A diving buoy of 121 kg is set down on deck on four legs. This part joins their lower ends and takes the landing. It doesn't make the buoy safe to leave standing: on this foot it tips at 7 degrees, so the crane holds it until it lies in a cradle.

- Legs: 16 mm round aluminium, tapped M8 in their ends, on a 104 mm radius at 0, 90, 180 and 270 degrees.
- A safety weight, 140 mm across, hangs on the axis above. It must fall straight through, with at least 15 mm to spare all round.
- The foot should reach past the buoy's 270 mm tail.
- Nothing may stand out below it.
- Load: 1.2 kN, normally shared by the legs. In a crooked landing all of it may come on one edge. The part may then bend, but not break, and must be easy to change.
- Sea water, oil and wet decks.
- Two a year.

Two flat rings a year call for laser-cut plate: 8 mm 5052-H32 aluminium, which stands sea water, is the same metal family as the legs and bends before it breaks.

The band runs from 264 to 300 mm diameter, 15 mm outside the tail. Four lugs, 26 mm wide, reach inward to the legs. Their tips stop at a 91 mm radius, so the 140 mm weight passes with 21 mm to spare. Fillets of 8 mm ease the corners where lugs meet band.

M8 countersunk screws enter from below and lie flush. Their heads are about 18 mm across, which leaves 4 mm of lug on each side.

In a crooked landing midway between legs, the 18 × 8 mm band sees roughly 1,200 × 199 / 8 / 192 = 155 MPa in bending, and twist on top. That is close to yield at about 190 MPa, so it may take a set. Four screws release it.

The model, in FreeCAD:

```python
"""Foot ring."""

import math
import FreeCAD as App
import Part
from FreeCAD import Vector


def polar(r, angle):
    return Vector(r * math.cos(math.radians(angle)), r * math.sin(math.radians(angle)), 0)


def around(r, count, start=0):
    return [polar(r, start + 360 * k / count) for k in range(count)]


CLEAR = {2.5: 2.9, 3: 3.4, 4: 4.5, 5: 5.5, 6: 6.6, 8: 9}
SINK = 2.24  # head of a countersunk screw, in diameters (ISO 10642)
EDGE = 0.5
FOOT_D, FOOT_BORE, FOOT_T, FOOT_LUG = 300, 264, 8, 26
LEG_R = 104
LEG_AT = around(LEG_R, 4)


def sunk(d, depth, places):
    """Clearance holes for countersunk screws, with their heads at the bottom."""
    tools = []
    for place in places:
        tools.append(Part.makeCylinder(CLEAR[d] / 2, depth, place))
        tools.append(Part.makeCone(SINK * d / 2 + EDGE, d / 2, (SINK - 1) * d / 2 + EDGE,
                                   place - Vector(0, 0, EDGE)))
    return tools


def opening():
    """Outline of the bore, running around the four lugs with filleted corners."""
    bore_r, lug_r = FOOT_BORE / 2, FOOT_LUG / 2

    # fillet between the side of a lug and the bore
    angle = math.degrees(math.asin((lug_r + FOOT_T) / (bore_r - FOOT_T)))
    centre = polar(bore_r - FOOT_T, angle)
    on_side = Vector(centre.x, lug_r, 0)
    on_bore = polar(bore_r, angle)
    middle = centre + polar(FOOT_T, (angle - 90) / 2)

    def below(p):
        return Vector(p.x, -p.y, 0)

    end = Vector(LEG_R, lug_r, 0)
    quarter = [
        Part.Arc(below(on_bore), below(middle), below(on_side)).toShape(),
        Part.LineSegment(below(on_side), below(end)).toShape(),
        Part.Arc(below(end), Vector(LEG_R - lug_r, 0, 0), end).toShape(),
        Part.LineSegment(end, on_side).toShape(),
        Part.Arc(on_side, middle, on_bore).toShape(),
        Part.Arc(on_bore, polar(bore_r, 45), polar(bore_r, 90 - angle)).toShape(),
    ]
    return Part.Wire([e.rotated(Vector(0, 0, 0), Vector(0, 0, 1), 90 * k)
                      for k in range(4) for e in quarter])


ring = Part.makeCylinder(FOOT_D / 2, FOOT_T)
ring = ring.cut(Part.Face(opening()).extrude(Vector(0, 0, FOOT_T)))
for tool in sunk(8, FOOT_T, LEG_AT):
    ring = ring.cut(tool)

result = ring
Part.show(result)
```
